One of a robot's wrist axes is driven by a small gear on a short shaft, held in a wall at the forearm's front. Distances are from the wall's front face; minus is to the rear.

- Wheel: 72 teeth, module 2, 20°, 90 mm off this shaft's axis, teeth from +25 to +37. It slides into mesh from the front. The mesh needs 0.14 mm of backlash, shared by both gears.
- Bearings: two tapered rollers, 20 × 42 × 15, with a 14 spacer, from 0 to −44. The shaft must hold their inner rings together.
- Lip seal for a 20 shaft, −47 to −54.
- Coupling: clamp hub of 20 bore, −60 to −86.
- Torque 23 N m continuous, 69 peak, reversing; about 420 rpm.
- Runs in grease. 400 a year.

The centre distance gives 90 − 72 = 18 mm of pitch radius, so 18 teeth, cut in one piece with the shaft. At peak the teeth carry 69 / 0.018 = 3.8 kN, or 4.1 kN with the radial part. Some 40 mm behind, in the front bearing, that bends the 20 mm shaft to 162 N m / 785 mm³ = 206 MPa. 42CrMo4 takes it, and its teeth can be hardened.

The blank is turned on a centre. A plain end would give that no seat, so each end has a 60° centre hole, 5.3 across, which serves the grinding too. Teeth run from +24 to +38, one millimetre past the wheel on each side, with a longer chamfer in front to lead it in. Each tooth is 0.07 thin. The root, 31 across, stands above the 25 mm shoulder, so the hob runs out freely.

That shoulder stops the front bearing, and a circlip groove behind −44 holds the rear one. At the shoulder's corner the teeth's load still bends the shaft to 4.1 kN × 31 mm / 785 mm³ = 162 MPa, reversed at every turn, and a sharp corner can treble that and start a crack. So this corner has a radius of 0.5, which the bearing's own corner of 0.6 clears. It holds the rise to about 2.2 times: 360 MPa at peak and 120 in steady work, which quenched and tempered 42CrMo4 bears. The bearing seat is ground, and so is the tail from −47 to −54, without feed marks, since the seal's lip runs there; the tail is 0.04 smaller, so bearings slide over it, and ends 25 mm inside the coupling.

The part in FreeCAD (millimetres):

```python
"""J5 pinion shaft. Z points forward, and the wall's front face is at Z = -144."""

import math
import FreeCAD as App
import Part
from FreeCAD import Vector


def polar(r, angle):
    return r * math.cos(math.radians(angle)), r * math.sin(math.radians(angle))


FIT = 0.02        # a side, off the tail
OUTER_ARM = 1350
BACKLASH = 0.1
WRIST_MODULE = 2
WRIST_PINION = 18
WRIST_BACKLASH = 0.07
TOOTH_LEAD = 1
JOURNAL_R = 10
SHOULDER_FILLET = 0.5  # inside the bearing's own corner of 0.6
CENTRE_HOLE = [(0, 0), (2.65, 0), (1.25, -2.425), (1.25, -4.6), (0, -5.3)]  # 60 degrees, with Z out of the metal
COUPLING_HUB = 26
COUPLING_FRONT = 1146
PINION_BEARING = 15
PINION_SPACER = (10.1, 13.5, 14)
PINION_STACK = 2 * PINION_BEARING + PINION_SPACER[2]
BULKHEAD = -144
HUB_BACK = -89
SPUR_FACES, SPUR_WIDE = (HUB_BACK - 2, -107, -123), 12     # the second is the front of this shaft's wheel
PINION_TAIL, CIRCLIP = COUPLING_FRONT - COUPLING_HUB + 1 - OUTER_ARM, (9.5, 13, 1.2)  # DIN 471 for a shaft of 20
CIRCLIP_AT = BULKHEAD - PINION_STACK


def pinion_shaft_section(front):
    tip, back = WRIST_MODULE * (WRIST_PINION + 2) / 2, front - SPUR_WIDE - 1
    return [(0, PINION_TAIL), (JOURNAL_R - FIT, PINION_TAIL, 2), (JOURNAL_R - FIT, CIRCLIP_AT - 1), (JOURNAL_R, CIRCLIP_AT), (JOURNAL_R, BULKHEAD), (12.5, BULKHEAD),
            (12.5, back), (tip, back, TOOTH_LEAD), (tip, front + 1, 2 * TOOTH_LEAD), (0, front + 1)]


def chamfered(section):
    """The corners of a turned section, with its chamfers cut."""
    points = []
    for before, corner, after in zip([section[-1], *section], section, [*section[1:], section[0]]):
        at = Vector(*corner[:2])
        ends = [at + (Vector(*n[:2]) - at).normalize() * corner[2] for n in (before, after)] if len(corner) > 2 else [at]
        points += [(p.x, p.y) for p in ends]
    return points


def turned(section, frame=App.Placement()):
    """Revolves a section about the frame's Z."""
    points = [Vector(r, 0, z) for r, z in chamfered(section)]
    half = Part.Face(Part.makePolygon(points + points[:1]))
    return half.revolve(Vector(0, 0, 0), Vector(0, 0, 1), 360).transformed(frame.toMatrix())


def half_tooth(module, teeth, r, thinner):
    """Half the angle that a 20 degree involute tooth spans at radius r, in radians."""
    involute = lambda a: math.tan(a) - a
    pitch_r, angle = module * teeth / 2, math.radians(20)
    return (math.pi * module / 2 - thinner) / (2 * pitch_r) + involute(angle) - involute(math.acos(min(pitch_r * math.cos(angle) / r, 1)))


def flank(module, teeth, inner, outer, thinner, steps=2):
    """Radii and half angles up one flank."""
    start = max(inner, module * teeth / 2 * math.cos(math.radians(20)))
    return [(r, math.degrees(half_tooth(module, teeth, r, thinner))) for r in (start + (outer - start) * k / steps for k in range(steps + 1))]


def spur_gaps(module, teeth, z0, z1, thinner=BACKLASH):
    """The gaps of a spur gear that has a tooth on X."""
    root = module * (teeth / 2 - 1.25)
    side = [(r, 180 / teeth - a) for r, a in flank(module, teeth, root, module * (teeth / 2 + 1.15), thinner)]
    left, right = [[Vector(*polar(r, s * a), z0) for r, a in side] for s in (1, -1)]
    feet = [Vector(*polar(root, s * side[0][1]), z0) for s in (-1, 1)] if side[0][0] > root else []
    outline = Part.Wire([
        Part.Arc(*left).toShape(),
        Part.makeLine(left[2], right[2]),
        Part.Arc(right[2], right[1], right[0]).toShape(),
        *Part.makePolygon([right[0], *feet, left[0]]).Edges,
    ])
    gap = Part.Face(outline).extrude(Vector(0, 0, z1 - z0))
    return [gap.rotated(Vector(0, 0, 0), Vector(0, 0, 1), (k + 0.5) * 360 / teeth) for k in range(teeth)]


def ring_section(inner, outer, wide):
    return [(inner, 0), (outer, 0), (outer, wide), (inner, wide)]


front = SPUR_FACES[1]

shaft = turned(pinion_shaft_section(front))
shoulder = [e for e in shaft.Edges if isinstance(e.Curve, Part.Circle)
            and abs(e.CenterOfMass.z - BULKHEAD) < 0.01 and abs(e.Curve.Radius - JOURNAL_R) < 0.01]
shaft = shaft.makeFillet(SHOULDER_FILLET, shoulder)
for end in (App.Placement(Vector(0, 0, PINION_TAIL), App.Rotation(Vector(1, 0, 0), 180)),
            App.Placement(Vector(0, 0, front + 1), App.Rotation())):
    shaft = shaft.cut(turned(CENTRE_HOLE, end))
shaft = shaft.cut(turned(ring_section(CIRCLIP[0], CIRCLIP[1], -CIRCLIP[2] - 0.1),
                         App.Placement(Vector(0, 0, CIRCLIP_AT), App.Rotation())))

# Turn the seam of the round faces into a gap, so that it splits no tooth
shaft = shaft.rotated(Vector(0, 0, 0), Vector(0, 0, 1), 180 / WRIST_PINION)
shaft = shaft.cut(spur_gaps(WRIST_MODULE, WRIST_PINION, front - SPUR_WIDE - 1, front + 1, WRIST_BACKLASH))

result = shaft
Part.show(result)
```
